This is the upper handle and frame of 150 mm locking pliers, used in damp vans. Measure x rearward from the jaw pivot and heights from the adjusting screw's axis. A hardened steel jaw, 4.8 mm thick and relieved on its flanks beside its cutter, is fixed into the front; the moving jaw, also 4.8 mm thick, turns on a 3.88 mm rivet 1.5 mm below the axis. From the rear an M6 x 1 screw pushes a 3.2 mm thick link, whose round end, 6.9 mm across, travels with its centre on the axis from x = 42.5 to 68.3 and also presses upward. An 8 mm cross pin in that end must stay captive. A light tension spring hooks on at x = 35.7, 2.2 mm up. The hardest squeeze puts about 5,200 N on the screw, 2,300 N up at the link and 7,800 N on the pivot. We build 300,000 a year.

A channel of 1.8 mm S355 holds the jaws between its cheeks and houses the link. Inside it is 5.0 mm wide at the front, 0.1 mm clear of each side of a jaw, and 8.6 mm at the rear, where the 8 mm pin has to slide. There the lower edges turn in to a 3.6 mm gap: the link passes, the pin doesn't. The back stays flat inside for the link's round end to bear on.

The sheet's end is curled into an 8.6 mm tube, brazed shut and tapped, with 6.5 mm of full thread. A 1.9 mm wide tab, lanced from the back and bent in by 60 degrees, takes the spring. Dimples pushed into the jaw's relief hold it during brazing.

Behind the pivot the hardest squeeze bends the channel to about 700 MPa, twice what S355 takes as delivered, so handle and jaw are hardened together after brazing. Pivot and thread are cut before that, and nickel goes on last.

The part in CadQuery (millimetres):

```python
"""Fixed handle."""

import cadquery as cq
from math import cos, radians, sin, sqrt, tan

A = (0, -1.5)  # moving jaw in fixed handle
SHEET = 1.8  # thickness
HOLE = 4
PLATE = 4.8
CUTTER_END = -11.3
CHEEK = PLATE / 2 + 0.1 + SHEET
STRAIGHT = (-1.2, 10.4, 0.2)
CHEEKS = [(x, top, CHEEK, 3.5, *STRAIGHT) for x, top in [(-17, 10.3), (-9, 10.6), (-1, 10), (7, 9)]]
FLARE = [CHEEKS[-1], *[(*row, *STRAIGHT) for row in [(15, 7.7, 4.5, 4), (23, 6.4, 5, 4.3), (31, 5.55, 5.7, 4.4), (38, 5.3, 6.1, 4.5)]]]
BACK = FLARE[-1][1:5]  # between its shoulders it is flat, as wide as the link is thick
TURN_IN = [(x, *BACK, length, curl) for x, length, curl in [(FLARE[-1][0], 5.2, 0.1), (40.5, 5.35, 16), (43, 5.65, 49), (45.5, 5.8, 64)]]
BARREL = [TURN_IN[-1], (67.5, *TURN_IN[-1][1:])]
NECK = [BARREL[-1], (69.5, 5.2, 5.85, 4.5, -1.2, 5.8, 68), (71.5, 4.9, 5.25, 4.5, -0.9, 5.6, 77), (73.5, 4.4, 4.5, 4.3, -0.3, 5.3, 87)]
THREAD, PITCH, THREAD_MOUTH = 6, 1, 6.6  # ISO M6
TUBE, TUBE_END, TUBE_EDGE, SEAM = THREAD - PITCH + 2 * SHEET, 80.3, 0.2, 0.4  # the sheet's end is curled to the tap's core size and brazed shut
HANDLE_SIDE = [(-16.3, 12, 0), (-15.5, 5.2, 10), (-12.4, -1.5, 10), (-10.8, -9.4, 6.5), (11, -6.5, 60), (FLARE[-1][0], -6.5, 0), (FLARE[-1][0], 12, 0)]
DIMPLE_AT, DIMPLE, DIMPLE_DEEP = (-12.4, -1.2), 4.6, 0.35
TAB_ROOT, TAB_LONG, TAB_WIDE, TAB_BEND, TAB_RADIUS = (31.5, 5.5), 6, 2, 60, 1  # the radius is the bend's inner one


def outline(workplane, corners):
    """Closed wire through corners (x, y, radius), of which the first is sharp."""
    edge = workplane.moveTo(*corners[0][:2])
    for before, (x, y, radius), after in zip(corners, corners[1:], corners[2:] + corners[:1]):
        if radius == 0:
            edge = edge.lineTo(x, y)
            continue
        corner = cq.Vector(x, y)
        back = (cq.Vector(*before[:2]) - corner).normalized()
        ahead = (cq.Vector(*after[:2]) - corner).normalized()
        half_angle = back.getAngle(ahead) / 2
        start = corner + back * (radius / tan(half_angle))
        middle = corner + (back + ahead).normalized() * (radius / sin(half_angle) - radius)
        end = corner + ahead * (radius / tan(half_angle))
        edge = edge.lineTo(start.x, start.y).threePointArc((middle.x, middle.y), (end.x, end.y))
    return edge.close()


def both_sides(corners):
    return corners + [(-x, y, r) for x, y, r in corners[::-1]]


def handle_face(top, half, shoulder, foot, length, curl, inset):
    """Corners of the handle's outer (inset 0) or inner (inset SHEET) face in section, from rim to rim."""
    side, turn = half - inset, radians(curl)
    bend = length / turn + SHEET / 2 - inset
    reach = bend * tan(turn / 2)
    rim = (side - (reach + 0.1) * sin(turn), foot - reach - (reach + 0.1) * cos(turn))
    return both_sides([(*rim, 0), (side, foot - reach, bend), (side, top - inset, shoulder - inset)])


def handle_side():
    return outline(cq.Workplane("XY"), HANDLE_SIDE).extrude(10, both=True)


def handle_channel(*rear):
    """The trimmed front of the fixed handle, and the given runs of sections behind it."""
    channel = cq.Workplane("XY")
    for rows in (CHEEKS, FLARE, *rear):
        sections = [
            outline(cq.Workplane("ZY", origin=(x, 0, 0)), handle_face(*row, 0) + handle_face(*row, SHEET)[::-1]).val()
            for x, *row in rows
        ]
        channel = channel.union(cq.Workplane(obj=cq.Solid.makeLoft(sections)), clean=False)
        if rows is FLARE:
            channel = channel.intersect(handle_side())
    return channel


def spring_tab():
    x, y = TAB_ROOT[0], TAB_ROOT[1] - SHEET / 2
    radius, bend = TAB_RADIUS + SHEET / 2, radians(TAB_BEND)
    arc = [(x + radius * sin(a), y - radius * (1 - cos(a))) for a in (bend / 2, bend)]
    middle = cq.Workplane("XY").moveTo(x, y).threePointArc(*arc).polarLine(TAB_LONG - radius * bend, -TAB_BEND).wire()
    return cq.Workplane("YZ", origin=(x, y, 0)).rect(SHEET, TAB_WIDE - 0.1).sweep(middle, transition="transformed")


def lanced_and_drilled(handle):
    """With the spring tab pushed in, the thread, and pivot A, which is placed from the anvil once the jaw is brazed in."""
    slot = cq.Workplane("XY").box(TAB_LONG, 3 * SHEET, TAB_WIDE).translate((TAB_ROOT[0] + TAB_LONG / 2, TAB_ROOT[1], 0))
    pivot = cq.Workplane("XY").moveTo(*A).circle(HOLE / 2).extrude(10, both=True)
    return (
        handle.cut(slot)
        .union(spring_tab())
        .faces(">X")
        .workplane(origin=(TUBE_END, 0, 0))
        .cskHole(THREAD, THREAD_MOUTH, 90, TUBE_END - NECK[1][0])
        .cut(pivot)
    )


tube_start = cq.Workplane("YZ", origin=(NECK[-1][0], 0, 0))
tube_long = TUBE_END - NECK[-1][0]
seam = tube_start.moveTo(-TUBE / 2, 0).polygon(4, SEAM * sqrt(2)).extrude(tube_long)
tube = (
    cq.Workplane("YZ", origin=(NECK[-1][0], 0, 0))
    .circle(TUBE / 2)
    .extrude(tube_long)
    .faces(">X")
    .edges()
    .chamfer(TUBE_EDGE)
    .cut(seam)
)
handle = handle_channel(TURN_IN, BARREL, NECK).union(tube)

in_front = cq.Workplane("YZ", origin=(CUTTER_END - 0.2, 0, 0)).rect(40, 40).extrude(10)
for way in (1, -1):  # dimples, pushed into the cutter's relief; they hold the jaw in the furnace
    deep = DIMPLE_DEEP + 0.1
    dent = cq.Workplane(
        obj=cq.Solid.makeCone(
            DIMPLE / 2,
            DIMPLE / 2 - deep,
            deep,
            cq.Vector(*DIMPLE_AT, way * (CHEEK + 0.1)),
            cq.Vector(0, 0, -way),
        )
    )
    bulge = dent.translate((0, 0, -way * SHEET)).intersect(handle_side()).cut(in_front)
    handle = handle.cut(dent).union(bulge)

result = lanced_and_drilled(handle)
```
